The lock hook of a centrifuge lid hangs from this part, which joins it to the lid's steel plate. Datum: midway between two M4 threads in the lid plate, 34 mm apart along x, on the plate's underside; y points to the rear.
- Hook: 4 mm thick, with a tab 8 mm long and 1.8 mm high that points up, centred at x = 2, y = 0. It is welded on.
- Nothing may stand proud against the lid plate.
- The hook's position must be adjustable by at least 0.5 mm each way at assembly, to meet the catch in the deck.
- Load: 370 N, pulling the hook down, when someone lifts the locked lid.
- Room: a rubber seal of radius 134.5 mm lies round the point x = −37, y = 151. The raised rim of the deck's slot is 13 mm below.
- Users see it and wipe it with water and 70% ethanol.
- 2,000 a year.

A flat plate is enough here, because the hook brings its own shape. It is laser cut from 2 mm stainless 304, which welds well and needs no coating where users wipe it with ethanol. It is passivated after welding.

The slot for the hook's tab is 8.2 x 4.2 mm, 0.1 mm larger on each side. That sets the hook's place and angle before welding. The tab is 1.8 mm high in 2 mm of plate and ends 0.2 mm below the upper face, so the plate can lie flat on the lid.

The two screw holes are 5.5 mm for M4 screws. That leaves 0.75 mm of play each way to line the hook up with its catch; the screws then clamp the plate where it stands.

At 48 x 22 mm the plate has metal all round its holes and slot, and its nearest corner stays 6 mm from the seal. The corners are rounded by 2 mm. Strength under 370 N is still to be tested, with the hook welded in.

CAD program (build123d, mm):

```python
"""Striker plate. The origin is on its lower face, 2 mm below the brief's datum; z points up to the lid plate."""

from build123d import *

CUT = Mode.SUBTRACT
X_SLOT = 37
Y_LOCK = -131
STRIKER, STRIKER_PITCH = (48, 22, 2), 34
LOCK = Location((X_SLOT - 4, Y_LOCK, 172), (90, 0, 0))
HOOK_T = 4
STEM = (2, 10)

with BuildPart() as plate:
    with BuildSketch():
        RectangleRounded(*STRIKER[:2], 2)
        with GridLocations(STRIKER_PITCH, 0, 2, 1):
            Circle(2.75, mode=CUT)  # play, to set the hook to its catch
        with Locations((LOCK.position.X + sum(STEM) / 2 - X_SLOT, 0)):
            Rectangle(STEM[1] - STEM[0] + 0.2, HOOK_T + 0.2, mode=CUT)
    extrude(amount=STRIKER[2])

result = plate.part
```
